Please design the cover that keeps two folding blades on a small drone's rotor hub. Datum: the rotor axis, with z from the top face of the arm.

The cover rests at z 7.3 on a central boss of 4.2 mm and on two 2.4 mm posts, 5.7 mm either side. Each post ends in a pip, 1.2 across and 0.5 high. The hub below it is 18 long and 7 wide with round ends. Blade roots, 5.8 across and 2 thick, swing on the posts just under the cover with 0.1 mm to spare, so its underside must stay flat and smooth.

One 1.4 x 4 pan-head screw, head 2.7 across, goes down the axis; its head must seat at z 8.2 to reach enough thread. The rotor turns at 9,000 rpm and lifts 0.55 N, shared by the blades, which push up on the cover. A user changes blades with a small screwdriver. Four per craft make 800,000 a year.

The cover spins at 9,000 rpm, so it should be light and symmetrical, yet stiff enough not to bow onto the blade roots when the screw is tightened.

I make it in ABS as a shallow ribbed tray with the hub's own 18 x 7 outline. The floor is 1.2 mm. A 1 mm rim and 0.8 mm ribs, one lengthwise and three across, bring it to 1.9 mm high. That puts material at the edge for stiffness where a solid slab would only add weight. The underside is plain, and the mould parts there.

The screw passes a 1.6 mm hole in a 4.4 mm boss. A 2.9 mm recess seats its head at z 8.2, with 0.9 mm of plastic under it. Two blind holes, 1.3 across and 0.6 deep, drop over the pips. They stop the cover from turning with the screw and tie the tops of the posts against the blades' outward pull.

The model, in CadQuery:

```python
"""Hub plate."""

import cadquery as cq

BLADE_PIVOT = 5.7
SMALL_CLEAR = 1.6
HUB_L = 18
HUB_W = 7
HUB_ROOF = 7.3
HUB_SCREW_Z = 8.2
HUB_TOP = 9.2


def at(z):
    return cq.Workplane("XY", origin=(0, 0, z))


def capsule(length, width, z0, z1):
    return at(z0).rect(length, width).extrude(z1 - z0).edges("|Z").fillet(width / 2 - 0.1)


floor = HUB_ROOF + 1.2
depth = HUB_TOP - floor

plate = capsule(HUB_L, HUB_W, HUB_ROOF, HUB_TOP).faces(">Z").edges().fillet(0.3)
plate = plate.cut(capsule(HUB_L - 2, HUB_W - 2, floor, HUB_TOP))

ribs = (
    at(floor)
    .rect(HUB_L - 1, 0.8)
    .extrude(depth)
    .union(
        at(floor)
        .pushPoints([(x, 0) for x in (-BLADE_PIVOT + 0.4, 0, BLADE_PIVOT - 0.4)])
        .rect(0.8, HUB_W - 1)
        .extrude(depth)
    )
    .union(at(floor).circle(4.4 / 2).extrude(depth))
)

result = (
    plate.union(ribs)
    .cut(at(HUB_SCREW_Z).circle(2.9 / 2).extrude(HUB_TOP - HUB_SCREW_Z))
    .cut(at(HUB_ROOF).circle(SMALL_CLEAR / 2).extrude(HUB_TOP - HUB_ROOF))
    .cut(at(HUB_ROOF).pushPoints([(BLADE_PIVOT, 0), (-BLADE_PIVOT, 0)]).circle(1.3 / 2).extrude(0.6))
)
```
